An 870 g computer, 110 mm square, must stay on a robot's 2 mm deck even when someone turns the robot over, and one of these parts holds each corner. Round the computer runs a groove 2.5 mm deep, from 12 to 15.5 mm above the deck; its air intakes begin at 25 mm. From below, two M3 screws come through the deck and reach 6 mm above it, each 4.75 mm outside one side face and 11.25 mm back from the corner. The yearly need is 40.

The groove gives the clamp its hold on the computer. The clamp is an L-shaped block round the corner, with a lip that enters the groove.

I print it in PA12 powder. The lip overhangs the inside of the corner, which would make milling slow, and 40 a year do not pay for a mould.

The legs stand 0.25 mm off the computer's sides. The lip is 3 mm thick in the 3.5 mm groove and reaches 1.75 mm into it, so it does not touch the bottom. If one clamp took the full 8.5 N, the lip would see less than 1 MPa.

Each leg is 9 mm thick, which leaves 2.5 mm round a 4 mm hole for a threaded insert. The holes are 7.5 mm deep, so the screw tips stay free. At 15 mm high the clamp ends below the air intakes. Its outer corner is well rounded.

The model, in OpenSCAD:

```openscad
// Computer clamp. Stands round a corner of the computer; its lip enters the groove above the computer's base.

$fn = 96;
eps = 0.01;

insert_d = 4;
insert_hole_l = 7.5;
groove_z = 12;
clamp_leg = 16;
clamp_t = 9;
clamp_lip = 2;
clamp_lip_t = 3;
clamp_chamfer = 0.6;
clamp_screws = [
    [clamp_t / 2, clamp_t / 2 - clamp_leg],
    [clamp_t / 2 - clamp_leg, clamp_t / 2]
];

// Square outline with its outer corner rounded about the origin
module outline() {
    hull() {
        circle(r = clamp_t);
        translate([-clamp_leg, -clamp_leg]) {
            square([clamp_leg + clamp_t, clamp_leg]);
            square([clamp_leg, clamp_leg + clamp_t]);
        }
    }
}

// Block with a chamfer round its top
module block() {
    height = groove_z + clamp_lip_t;
    hull() {
        linear_extrude(height - clamp_chamfer)
            outline();
        translate([0, 0, height - eps])
            linear_extrude(eps)
                offset(delta = -clamp_chamfer)
                    outline();
    }
}

module clamp() {
    difference() {
        block();

        // Corner of the computer, below the lip
        translate([-2 * clamp_leg, -2 * clamp_leg, -eps])
            cube([2 * clamp_leg, 2 * clamp_leg, groove_z + eps]);

        // Opening inside the lip
        translate([-clamp_lip - clamp_leg, -clamp_lip - clamp_leg, -eps])
            cube([clamp_leg, clamp_leg, 2 * groove_z]);

        // Insert holes
        for (p = clamp_screws)
            translate([p[0], p[1], -eps])
                cylinder(d = insert_d, h = insert_hole_l + eps);
    }
}

clamp();
```
